We need the hub that joins a gearmotor's shaft to a sprocket made of two toothed discs. All distances run outboard from the motor's mounting face.

The shaft is 4 mm across and ends at 14.5 mm, with a 0.3 mm chamfer. Its last 10 mm has a flat, 3.5 mm across. A retaining ring on it reaches 3.2 mm. The inner disc, 2 mm thick, lies from 13.8 to 15.8 mm; its hole will be cut to suit your hub, which must turn it. The outer disc's inboard face must lie at 43.8 mm, and that disc has a 4.2 mm hole in its centre. Three posts tie the discs together and leave a free circle of 14.5 mm about the axis.

The motor stalls at 0.93 N m in both directions. Users fit the sprocket with hex keys, and its position must come right without measuring. Yearly need: 4,000.

Position comes from one length. The bore is 9.7 mm deep with a flat floor that stands on the shaft's end. From that floor to the outer end is 29.3 mm, which puts the outer disc at 43.8 mm when the hub is pushed home.

The hub is turned from 6061-T6 bar, 12 mm across and 39 mm long, inside the posts' free circle. The bore is reamed for the 4 mm shaft. Two M3 set screws in a row, 2.8 and 6.8 mm from the inboard end, both bear on the shaft's flat.

A milled flat, 5.2 mm from the axis, keys the inner disc, and the posts pass the torque on to the outer one. At stall the flat's edge takes about 0.93 N m / 3 mm = 310 N. The flat starts 0.3 mm before the inner disc and runs to the end, so the inner disc never seats and only the outer one sets the position. An M4 thread in the end clamps that disc.

CAD program (build123d, mm):

```python
"""Coupling. The set screws and the flat look along +x.

z points outboard from the inboard end, which lies 4.8 mm outboard of the motor's mounting face.
TRACK_Y, SPROCKET_Y and COUPLING_Y count from a plane INNER_W / 2 = 45 mm inboard of that face.
"""

from math import radians, tan
from build123d import *

DISC_T = 2
LONG_POST = 28
INNER_W = 90
TRACK_Y = 58.2
SPROCKET_Y = TRACK_Y + 0.6
LEAD_IN = 0.3
COUPLING_D, COUPLING_L = 12, 39
COUPLING_PILOT, REAM_SHORT, COUPLING_THREAD = 3.8, 0.2, 8  # what the reamer leaves at the floor lies in the shaft's chamfer
COUPLING_Y = SPROCKET_Y + DISC_T + LONG_POST - COUPLING_L
COUPLING_FLAT = 5.2
COUPLING_STEP = SPROCKET_Y - COUPLING_Y - 0.3  # the flat runs on past the inner disc, so that only the outer disc seats
SET_SCREW_Z = (2.8, 6.8)
SHAFT_D = 4
SHAFT_L = 14.5
COUPLING_BORE_DEEP = INNER_W / 2 + SHAFT_L - COUPLING_Y  # pushed home, the bore's flat floor stands on the shaft's end and the outer disc's inboard face lies 43.8 mm from the motor's mounting face
UP = (Align.CENTER, Align.CENTER, Align.MIN)


def turned(*profile):
    """A half section of (r, z) points, to revolve about z."""
    with BuildSketch(Plane.XZ) as section:
        Polygon(*profile, align=None)
    return section.sketch


THREAD_PITCH = {2: 0.4, 3: 0.5, 4: 0.7}
MOUTH, TAP_ROOM = 0.15, 2  # the chamfer of a tapped hole, and how far its drill goes past the thread


def drill_point(d):
    return d / 2 / tan(radians(59))


def tapped_hole(size, depth, top=None):
    """Half section of a blind thread with its tap drill, up from z = 0 or down from top."""
    core = size - THREAD_PITCH[size]
    section = [(0, 0), (size / 2 + MOUTH, 0), (size / 2, MOUTH), (size / 2, depth), (core / 2, depth), (core / 2, depth + TAP_ROOM), (0, depth + TAP_ROOM + drill_point(core))]
    return turned(*section) if top is None else turned(*[(r, top - z) for r, z in section[::-1]])


with BuildPart() as coupling:
    Cylinder(COUPLING_D / 2, COUPLING_L, align=UP)
    chamfer(coupling.edges().filter_by(GeomType.CIRCLE), LEAD_IN)
    bore, pilot, reamed = SHAFT_D / 2, COUPLING_PILOT / 2, COUPLING_BORE_DEEP - REAM_SHORT  # reamed H7 for the 4 mm motor shaft
    revolve(turned((0, 0), (bore + LEAD_IN, 0), (bore, LEAD_IN), (bore, reamed), (pilot, reamed), (pilot, COUPLING_BORE_DEEP), (0, COUPLING_BORE_DEEP)), Axis.Z, mode=Mode.SUBTRACT)
    revolve(tapped_hole(4, COUPLING_THREAD, COUPLING_L), Axis.Z, mode=Mode.SUBTRACT)
    with Locations((COUPLING_FLAT, 0, COUPLING_STEP)):
        Box(COUPLING_D, COUPLING_D, COUPLING_L, align=(Align.MIN, Align.CENTER, Align.MIN), mode=Mode.SUBTRACT)
    with BuildSketch(Plane.YZ):
        with Locations(*[(0, z) for z in SET_SCREW_Z]):
            Circle(1.5)  # M3
    extrude(amount=COUPLING_D, mode=Mode.SUBTRACT)

result = coupling.part
```
